Each side frame of a benchtop engraver is an upright-walled channel, open at the rear, which needs a closure that also holds the rear of a sheet cover. Take the channel's floor and rear end as datum: its walls are 66 mm apart inside, with a 2 mm bend radius at the floor, and M4 screws enter through both walls 9 mm up and 10 mm in. The cover's rear sheet lies flush on the channel's rear end, with one M4 screw on the centre line 57 mm up. Above 55 mm, a belt tensioner beside one wall fills the space from 14 mm in, with screw heads from 9 mm in, 5 mm off that wall; its wheel comes down to 108 mm. Loads are those of handling, in a dry shop with metal chips, and 600 are needed a year.

The piece has to fill a 66 mm gap and offer threads on three faces that no hand can reach behind. A U folded from 1.5 mm steel does both. Its three 5.4 mm holes take M4 clinch nuts, two in the legs and one in the back.

It is 65.5 mm wide, which leaves 0.25 mm a side for paint and bending error. It starts 2 mm above the floor, clear of the channel's bends, and ends at 106 mm, below the tensioner's wheel.

The legs are 18 mm deep at the bottom, enough to carry the side nuts 10 mm in. From 51 mm up they step back to 13 mm, so they pass behind the tensioner with 1 mm to spare. Laser cutting makes the step free of cost, and two bends finish the shape before powder coating.

CAD program (FreeCAD, mm):

```python
"""Frame cap. x = 0 on the channel's centre line, y = 0 at its rear end with the legs toward -y, and z = 94 on its floor."""

import FreeCAD as App
import Part
from FreeCAD import Vector

BASE_W, BASE_L = 528, 516
DECK = 92
THICK, THIN = 2, 1.5  # sheet gauges; the inside bend radius is one thickness
FRAME_IN, FRAME_OUT = 194, BASE_W / 2
FRAME_PLAY = 0.25  # between each of the channel's walls and the cap, for paint and bending
OUTER_SCREW_Z = 103
CAP_Y = BASE_L - 10
CAP_LEGS, CAP_ZS, CAP_SCREW_Z = (18, 13), (145, 200), 151  # the legs step back for the belt tensioner
UPRIGHT_IN, UPRIGHT_OUT = FRAME_IN + THICK + FRAME_PLAY, FRAME_OUT - THICK - FRAME_PLAY
CLINCH = {3: (4.2, 6.3, 1.5), 4: (5.4, 7.9, 2), 5: (6.4, 8.7, 2)}  # hole, body, height
X, Y = Vector(1, 0, 0), Vector(0, 1, 0)
SIDES = (1, -1)


def block(x0, x1, y0, y1, z0, z1):
    return Part.makeBox(x1 - x0, y1 - y0, z1 - z0, Vector(x0, y0, z0))


def round_rear(box, y, radius):
    """Rounds the two upright edges of a box at its rear face."""
    edges = [e for e in box.Edges if e.BoundBox.ZLength > 1 and abs(e.CenterOfMass.y - y) < 0.01]
    return box.makeFillet(radius, edges)


def drill(work, places, d, depth):
    """Holes from each place into the work; a place is a point and the way out of the work."""
    return work.cut([Part.makeCylinder(d / 2, depth, point, way * -1) for point, way in places])


t, half, (leg, upper_leg), (step, top) = THIN, (UPRIGHT_OUT - UPRIGHT_IN) / 2, CAP_LEGS, CAP_ZS
bottom = DECK + 2 * THICK

outside = round_rear(block(-half, half, -leg, 0, bottom, top), 0, 2 * t)
inside = round_rear(block(-half + t, half - t, -leg - 1, -t, bottom - 1, top + 1), -t, t)
cap = outside.cut(inside)
cap = cap.cut(block(-half - 1, half + 1, -leg - 1, -upper_leg, step, top + 1))

places = [(Vector(s * half, CAP_Y - BASE_L, OUTER_SCREW_Z), X * s) for s in SIDES]
places += [(Vector(0, 0, CAP_SCREW_Z), Y)]
cap = drill(cap, places, CLINCH[4][0], t)

result = cap
Part.show(result)
```
